Behind the curved nose of a toy car sit two lamps. Their windows should look black when unlit and glow when lit. Datum: body centre at axle height, x toward the nose, z up.

- Nose wall: 1.2 mm thick. At z = -6 its outside passes (41.5, 0), (41.1, 7.5), (40.1, 14.5) and (38.8, 18.6) in x, y; it leans back 0.13 mm per mm of height.
- Windows: y = ±11.7 to ±16.4, z = -4.4 to 3.2.
- Between them a grille is glued inside the nose. Its flat back, 18.6 mm wide, lies at x = 39.6 at axle height.
- Lamps: 3 mm LEDs at axle height, tips at x = 35.7, y = ±8.8, each aimed at its window.
- The shell's rim is at z = -6.

The nose runs into chair legs at 8.5 km/h. The part is fitted from inside. Annual need: 400,000.

One strip serves both windows, so there is one part to glue and the two panels are spaced by the tool. It is 34 mm wide, 9.2 mm high and 1.35 mm thick, and follows the inside of the nose with 0.05 mm for glue.

Polycarbonate takes the knocks of a car driven into furniture. It is smoked to pass about a third of the light and frosted behind, which hides the lamps when off and spreads their light when on.

A raised panel fills each window with 0.1 mm of gap all round. Its face lies 0.4 mm below the nose's surface, so a chair leg meets the shell first.

In the middle the strip is trimmed to a flat that just clears the grille's back. Its lower edge ends 0.8 mm above the shell's rim; that edge is hidden, so the gate goes there.

The model, in build123d:

```python
"""Lamp lens. The nose points to -x here, so the brief's x values are negative; the origin and z are the brief's."""

import functools
import math
from build123d import *

WALL = 1.2
BODY_L, BODY_W = 83, 44
SEAM_Z = 6  # the nose hangs this far past the axles, and the tail stops as far short of them
PLAN = [(0, 22), (11, 22), (21, 21.9), (28, 21.8), (33, 21.6), (36.4, 20.8), (38.8, 18.6), (40.1, 14.5), (41.1, 7.5), (41.5, 0)]  # a quarter of the outline
NOSE_LEAN, SIDE_LEAN = 0.13, 0.02
ARCH_FULL = 2.6
ARCH_X = -42.1
ARCH_LEAN = 0.06
GRILLE_HALF, GRILLE_TOP, GRILLE_LOW = 8.5, 7.4, -4
LAMP_Y, LAMP_Z = (11.7, 16.4), (-4.4, 3.2)
GLASS_SUNK = 0.2
GLASS_GAP = 0.1
GLUE_GAP = 0.05
LENS_HALF, LENS_Z, LENS_T = 17, (-5.2, 4), 1.35
GRILLE_FLANGE = 0.8
GRILLE_T = 0.9
UP = (Align.CENTER, Align.CENTER, Align.MIN)


def oval(half, high, full, turn):
    """A point of a full-cornered ellipse; turn runs from 0 to pi over its top."""
    c, s = math.cos(turn), math.sin(turn)
    r = (abs(c) ** full + abs(s) ** full) ** (-1 / full)
    return half * r * c, high * r * s


def spanned(shape):
    """The same shape, its free-form faces cubic with two spans or more each way, which is far quicker to cut."""
    for face in shape.faces().filter_by(GeomType.BSPLINE):
        surface = face.geom_adaptor()
        u0, u1, v0, v1 = surface.Bounds()
        surface.IncreaseDegree(max(surface.UDegree(), 3), max(surface.VDegree(), 3))
        if surface.NbUKnots() == 2:
            surface.InsertUKnot((u0 + u1) / 2, 1, 1e-9)
        if surface.NbVKnots() == 2:
            surface.InsertVKnot((v0 + v1) / 2, 1, 1e-9)
    return shape


def lofted(sections, ruled=False):
    return spanned(Solid.make_loft(sections, ruled or len(sections) == 2))


def swept(wire, way):
    if wire.edges().filter_by(GeomType.BSPLINE):
        return lofted([wire, wire.moved(Location(way))])
    return Solid.extrude(Face(wire), way)


def plan_ring(height, inset):
    """Once round the flanks, at a height that depends on the place in plan."""
    half = PLAN[::-1] + [(-x, y) for x, y in PLAN[1:]]
    steps = [math.dist(a, b) for a, b in zip(half, half[1:])]
    edges = []
    for side in (1, -1):
        points = []
        for x, y in half:
            z = height(x, y)
            end = NOSE_LEAN * (z + SEAM_Z) if x < 0 else SIDE_LEAN * (z - SEAM_Z)
            points.append(Vector(x * (1 - 2 * (inset + end) / BODY_L), side * y * (1 - 2 * (inset + SIDE_LEAN * z) / BODY_W), z))
        pace = points[1].Y / steps[0]
        edges.append(Edge.make_spline(points[::side], [(0, pace, 0), (0, -pace, 0)], parameters=[sum(steps[:k]) for k in range(len(half))], scale=False))
    return Wire(edges)


@functools.cache
def flanks(inset):
    return lofted([plan_ring(lambda x, y: z, inset) for z in (-8, 8)])


def nose_plane(depth=0):
    """The face of the grille's surround: x to the right as seen from ahead, y up from the axles, z forward."""
    return Plane((ARCH_X + ARCH_LEAN * SEAM_Z + depth, 0, 0), x_dir=(0, -1, 0), z_dir=(-1, 0, ARCH_LEAN))


def shield(half, top, low, foot):
    """The outline of the grille and of its surround: an arch that springs at foot, on legs down to low."""
    points = [(y, foot + z) for y, z in (oval(half, top - foot, ARCH_FULL, math.pi * j / 12) for j in range(13))]
    leg = [(half + 0.02 * t * (foot - low), foot - t * (foot - low)) for t in (1, 0.5)]
    points = [Vector(p) for p in (*leg, *points, *[(-y, z) for y, z in leg[::-1]])]
    return Wire([Edge.make_spline(points, parameters=list(range(len(points)))), Edge.make_line(points[-1], points[0])])


def nose_bars(across, high, inset=0):
    """A bar on each side, that runs out through the nose."""
    (y0, y1), (z0, z1) = across, high
    return [Solid.make_box(14, y1 - y0 - 2 * inset, z1 - z0 - 2 * inset, Plane((-49, y + inset, z0 + inset))) for y in (y0, -y1)]


def nose_openings(inset):
    """The two lamp windows and the grille's opening."""
    lamps = nose_bars(LAMP_Y, LAMP_Z, inset)
    mouth = nose_plane(-7) * shield(GRILLE_HALF - inset, GRILLE_TOP - inset, GRILLE_LOW + inset, -1.5)
    return lamps, swept(mouth, (7 + WALL + 0.3, 0, 0))


@functools.cache
def make_lamp_lens():
    """A strip behind the nose, whose two raised panels fill the lamp windows. It is smoked to pass a third of the light, and frosted at the back: black when unlit, and aglow with its lamps."""
    with BuildPart() as lens:
        with BuildSketch(Plane.YZ.offset(-45)):
            with Locations((0, sum(LENS_Z) / 2)):
                RectangleRounded(2 * LENS_HALF, LENS_Z[1] - LENS_Z[0], 0.5)
        extrude(amount=12)
        add(flanks(WALL + GLUE_GAP), mode=Mode.INTERSECT)
        with BuildPart():
            add(nose_openings(GLASS_GAP)[0])
            add(flanks(2 * GLASS_SUNK), mode=Mode.INTERSECT)
        add(flanks(WALL + GLUE_GAP + LENS_T), mode=Mode.SUBTRACT)
        with Locations(nose_plane(WALL + 2 * GLUE_GAP + GRILLE_T)):  # a flat behind the grille
            Box(2 * (GRILLE_HALF + GRILLE_FLANGE + 1), 20, 3, align=UP, mode=Mode.SUBTRACT)
    return lens.part


result = make_lamp_lens()
```
